A squeegee 590 mm wide hangs under a lifting arm and swings 22° each way on one upright shoulder screw. This part fills the space between the two and keeps the squeegee level.

- Arm plate above, squeegee plate below, both coated steel, with faces 6 mm apart.
- The screw's shoulder is 8 mm across. Its 13 mm head bears on the flange of the arm's bush, on top of the arm.
- The arm's plain bush, 10 mm outside, sticks out 1.5 mm below the arm plate.
- About 0.4 mm of end play before coating, so that the joint turns freely.
- A lifted squeegee may droop by 5 mm at a tip.
- Nothing else stands within 33 mm of the axis.
- Dirty, alkaline water; no grease.
- One in each robot, 500 a year.

Droop decides the diameter. When the squeegee tips, it turns on the edge of the screw's head, 6.5 mm from the axis, until the disc's far edge meets the arm. With a 50 mm disc that is 0.4 mm over 31.5 mm, or about 3.7 mm at the tip. With a 20 mm disc the play alone would allow about 7 mm, and the edges of the short bush would have to hold the squeegee level.

The thickness is the 6 mm space less the play: 5.6 mm. The bore is 10.4 mm, not 8, because the end of the arm's bush reaches down into it.

Acetal slides on coated steel without grease and takes up little water, so the thickness holds. The disc is turned from rod and faced to its thickness, the one size that matters. It is a plain ring with two flat faces, so it can go in either way up.

The part in build123d (millimetres):

```python
"""Thrust disc."""

from build123d import *

STEEL = 3
YOKE_Z = 64
BAR = 35
BAR_Z = 20


def rect(u0, u1, v0, v1, radius=0):
    return [(u0, v0, radius), (u1, v0, radius), (u1, v1, radius), (u0, v1, radius)]


BAR_TOP = BAR_Z + BAR
SWING_FLOAT = 0.4  # end play of the swing pivot, less the coats
THRUST_DISC = [c[:2] for c in rect(5.2, 25, 0, YOKE_Z - BAR_TOP - STEEL - SWING_FLOAT)]
profile = THRUST_DISC

with BuildPart() as part:
    with BuildSketch(Plane.XZ):
        Polygon(*profile, align=None)
    revolve(axis=Axis.Z)

result = part.part
```
